This beam holds the two side rails of a small walking robot with 128 mm between their webs and carries a deck on its top face. Measured from the beam's centre, each rail has two 4.1 mm holes, 8 mm to either side and level with mid-height, in a 3 mm web behind a groove 9 mm high and 1 mm deep that receives the beam's end; the deck's M4 screws come down 56 mm to one side and 40 mm to the other, in one position on the centreline and in another 8 mm off it, and users will add parts on an 8 mm grid. A thumb may press on the deck with 20 N, 60 mm off the centreline, and 20,000 beams are needed a year for indoor use.

The end must enter a 9 mm groove, so the beam is 8 mm high; 24 mm of width takes two fixings 16 mm apart. Those resist the twist: 20 N x 60 mm, shared by both ends, is 600 / 16 = 38 N a screw.

An extrusion in 6061-T6 gives the two 3.3 mm screw ports and the top slot along the whole length at no extra work. The ports are tapped M4, 8 mm deep. An M4 x 8 screw enters 5 mm, short of the first cross hole, whose edge lies 5.95 mm from the end.

The slot is 5.5 mm deep. Ridges on its two flanks, offset from each other by half a thread pitch, grip an M4 screw anywhere on the centreline. Two rows of eight 4.1 mm holes, 8 mm off the centreline, take through screws. They are drilled after sawing, with a 0.3 mm lead-in on top.

CAD program (build123d, mm):

```python
"""Cross beam."""

from build123d import *

NEAR, FAR = -1, 1
SIDES = (NEAR, FAR)
GRID = 8
M4, M4_CORE, M4_PITCH = 4, 3.3, 0.7
KIT_HOLE = 4.1  # passes an M4 screw and turns on it
LEAD_IN = 0.3  # at the mouths of the beams' holes
CROSS_L, CROSS_W, CROSS_H = 128, 24, 8
SLOT_W, SLOT_DEPTH, SLOT_RIDGES = 4.1, 5.5, 7  # the flanks' ridges lie half an M4 pitch apart and take a screw anywhere along the slot
PORT_THREAD = 8


def hole_mouths(beam):
    return [e for e in beam.edges().filter_by(GeomType.CIRCLE) if abs(e.radius - KIT_HOLE / 2) < 0.01]


def cross_section():
    """Corners of the cross beams' extrusion (across, up), with the ridged slot."""
    top = CROSS_H / 2
    left, right = ([((M4_CORE if (k + step) % 2 else SLOT_W) / 2, top - (k + 1) * M4_PITCH / 2) for k in range(2 * SLOT_RIDGES)] for step in (0, 1))
    left, right = ([(CROSS_W / 2, -top), (CROSS_W / 2, top), (SLOT_W / 2, top), *flank, (SLOT_W / 2, top - SLOT_DEPTH)] for flank in (left, right))
    return right + [(-y, z) for y, z in reversed(left)]


CROSS_HOLES = [(x, s * GRID) for x in range(GRID - CROSS_L // 2, CROSS_L // 2, 2 * GRID) for s in SIDES]

with BuildPart() as beam:
    with BuildSketch(Plane.YZ):
        Polygon(*cross_section(), align=None)
        with GridLocations(2 * GRID, 0, 2, 1):
            Circle(M4_CORE / 2, mode=Mode.SUBTRACT)
    extrude(amount=CROSS_L / 2, both=True)
    with BuildSketch(*[Plane.YZ.offset(e * (CROSS_L - PORT_THREAD) / 2) for e in SIDES]):
        with GridLocations(2 * GRID, 0, 2, 1):
            Circle(M4 / 2)
    extrude(amount=PORT_THREAD / 2, both=True, mode=Mode.SUBTRACT)
    with Locations(CROSS_HOLES):
        Hole(KIT_HOLE / 2)
    chamfer([e for e in hole_mouths(beam) if e.center().Z > CROSS_H / 2 - 0.01], LEAD_IN)

result = beam.part
```
